- Job: stiffens the rear edge of a wheeled stand's 3 mm sheet deck and gives thread to what is screwed on there.
- Datum: the deck's outer left edge (x) and outer rear edge (y, inwards). The deck is 855 mm long; its folded rim is 3 mm thick.
- Below: two castor plates, 100 x 85 mm, centred at x 56 and 799, y 50; M8 screws on 80 x 60 mm. They seat 15 mm under the sheet.
- Above, through the sheet: M8 for the reel cradle at x 377, 405, 775 and 803, y 41; M8 for a column at x 25 and 242, y 45; M5 for an earth lead at x 150, y 35.
- Load: up to 1,370 N on one castor, whose wheel stands 36 mm from its plate's middle, to any side.
- Indoors, sometimes damp.
- 200 a year.

The castors seat 15 mm under the sheet, so flat bar 15 mm thick fills the gap and gives M8 nearly two diameters of thread. I take mild steel S235, 90 mm wide, which backs the whole 85 mm of the castor plates. At 843 mm long it stops 3 mm short of the rim at each end.

As a worst case the bar alone carries a castor's 1,370 N over up to 357 mm to the nearest cradle screw: 489 Nm. Through an 8 mm hole the section has 82 x 15² / 6 = 3,075 mm³, so 159 MPa, safe for S235 without any help from the deck.

All fifteen holes go right through, so chips fall out and screws can enter from either face. The bar is sawn, then drilled and tapped in a jig, welded under the deck and powder coated with it, with all fifteen threads plugged: powder would bind the screws, and the M5 earths the deck through bare metal.

The model, in OpenSCAD:

```openscad
/*
Back bar.

Origin: its front left lower corner, 6 mm from the deck's outer left edge and 96 mm from its outer rear edge.
Here y runs toward the rear; the y values in the constants start at the deck's front edge.
*/

$fn = 96;

DECK_L = 855;
DECK_W = 550;
BAR_T = 15;  // flat bars welded under the pan
BAR_W = 90;
BAR_GAP = 6;
CASTOR_X = 56;
CASTOR_Y = 50;
CASTOR_BOLTS = [80, 60];
PLATE_T = 12;
ANGLES_X = [391, 789];
ANGLE_PITCH = 28;
ANGLE_HOLE = 29;
COLUMN_X = 36;
COLUMN_W = 195;
FOOT_EAR = 22;
FOOT_SCREWS_Y = [390, 505];  // only the rear ones reach this bar
COLUMN_RIGHT = COLUMN_X + COLUMN_W;
DECK_EARTH = [150, 515];

// Two points, or four, about a middle.
function grid(x, y, across, along = 0) =
    [for (i = [-1, 1], j = along > 0 ? [-1, 1] : [0]) [x + i * across / 2, y + j * along / 2]];

CASTOR_TAPS = [
    for (x = [CASTOR_X, DECK_L - CASTOR_X])
        each grid(x, DECK_W - CASTOR_Y, CASTOR_BOLTS[0], CASTOR_BOLTS[1])
];
ANGLE_TAPS = [
    for (x = ANGLES_X)
        each grid(x, DECK_W - PLATE_T - ANGLE_HOLE, ANGLE_PITCH)
];
FOOT_TAPS = [
    for (x = [COLUMN_X - FOOT_EAR / 2, COLUMN_RIGHT + FOOT_EAR / 2])
        [x, FOOT_SCREWS_Y[1]]
];

x0 = BAR_GAP;
y0 = DECK_W - BAR_GAP - BAR_W;
length = DECK_L - 2 * BAR_GAP;

module holes(d, points) {
    for (p = points)
        translate([p[0] - x0, p[1] - y0])
            circle(d = d);
}

linear_extrude(height = BAR_T)
    difference() {
        square([length, BAR_W]);
        holes(8, concat(CASTOR_TAPS, ANGLE_TAPS, FOOT_TAPS));
        holes(5, [DECK_EARTH]);
    }
```
